Please design the lower half of the socket that grips an arm of our spray drone in its hub. Six per aircraft makes 1,200 a year.

Datum is the arm's axis, at the socket's middle. The arm is a 30 mm aluminium tube whose inner end lies 23 mm inboard. The hub's lower plate has its top face 20 mm below the axis; M3 screws come up through it at 19 mm inboard and outboard, 18.5 each side, and reach 6 mm in. From above, through the upper half, M3 bolts come down at the same four places to 8 mm below the axis. Two more, 11.5 inboard and 18.5 each side, reach 10 below it. The upper half's face stops 0.3 mm above the axis.

At full thrust the arm puts 50 N m on the socket, lifting its outer end. It works outdoors and every gram flies.

The socket must squeeze the tube, not close on itself. So this half's face stops 0.3 mm below the axis, which leaves a gap of 0.6 to the other half, and the bore is the tube's own 30 mm.

I make it 50 long and 44 wide. If the grip's reactions lie about 33 mm apart, 50 N m presses the tube into the inner end with 1.5 kN, spread over a half-round seat. 6061 is ample for that.

The section is constant, so it starts as a sawn length of profile. Milling then waists it to 26 mm wide, from 7 inboard to 13 outboard. No bolt passes there, and 5 mm of metal stays under the tube.

Each of the four shared places is one drilled hole, tapped 11 mm deep from above and 7.5 from below, so both screws get their full reach.

The part in CadQuery (millimetres):

```python
"""Socket saddle. Screwed to the lower plate from below; the cap's bolts enter it from above."""

import cadquery as cq

ARM_D = 30
PITCH = {2.5: 0.45, 3: 0.5, 4: 0.7, 5: 0.8, 6: 1, 8: 1.25, 10: 1.5}
PLATE_GAP = 40
SOCKET_L = 50
SOCKET_W = 44
SOCKET_GAP = 0.6
SOCKET_BOLT_Y, SOCKET_TAP_DEPTHS = 18.5, (11, 7.5)
SOCKET_BOLTS, CAP_BOLTS = ([(x, side * SOCKET_BOLT_Y) for x in row for side in (-1, 1)] for row in ((-19, 19), (-11.5,)))
SOCKET_WAIST = (-7, 13, 26, 4.5)  # from, to, width left, corner radius


def holes(d, places, z0, z1):
    return (
        cq.Workplane("XY", origin=(0, 0, min(z0, z1)))
        .pushPoints(places)
        .circle(d / 2)
        .extrude(abs(z1 - z0))
    )


def saddle():
    """One half of an arm's socket; the two squeeze a stub."""
    start, end, width, corner = SOCKET_WAIST
    half = (
        cq.Workplane("YZ")
        .center(0, -(PLATE_GAP + SOCKET_GAP) / 4)
        .rect(SOCKET_W, (PLATE_GAP - SOCKET_GAP) / 2)
        .extrude(SOCKET_L / 2, both=True)
        .cut(cq.Workplane("YZ").circle(ARM_D / 2).extrude(SOCKET_L, both=True))
    )
    waist = (
        cq.Workplane("XY")
        .box(end - start, 30, PLATE_GAP)
        .edges("|Z")
        .fillet(corner)
    )
    for side in (-1, 1):
        half = half.cut(waist.translate(((start + end) / 2, side * (width / 2 + 15), -PLATE_GAP / 2)))
    return half


result = (
    saddle()
    .cut(holes(3 - PITCH[3], SOCKET_BOLTS + CAP_BOLTS, -PLATE_GAP, 0))
    .cut(holes(3, SOCKET_BOLTS + CAP_BOLTS, -SOCKET_GAP / 2 - SOCKET_TAP_DEPTHS[0], 0))
    .cut(holes(3, SOCKET_BOLTS, -PLATE_GAP / 2, -PLATE_GAP / 2 + SOCKET_TAP_DEPTHS[1]))
)
```
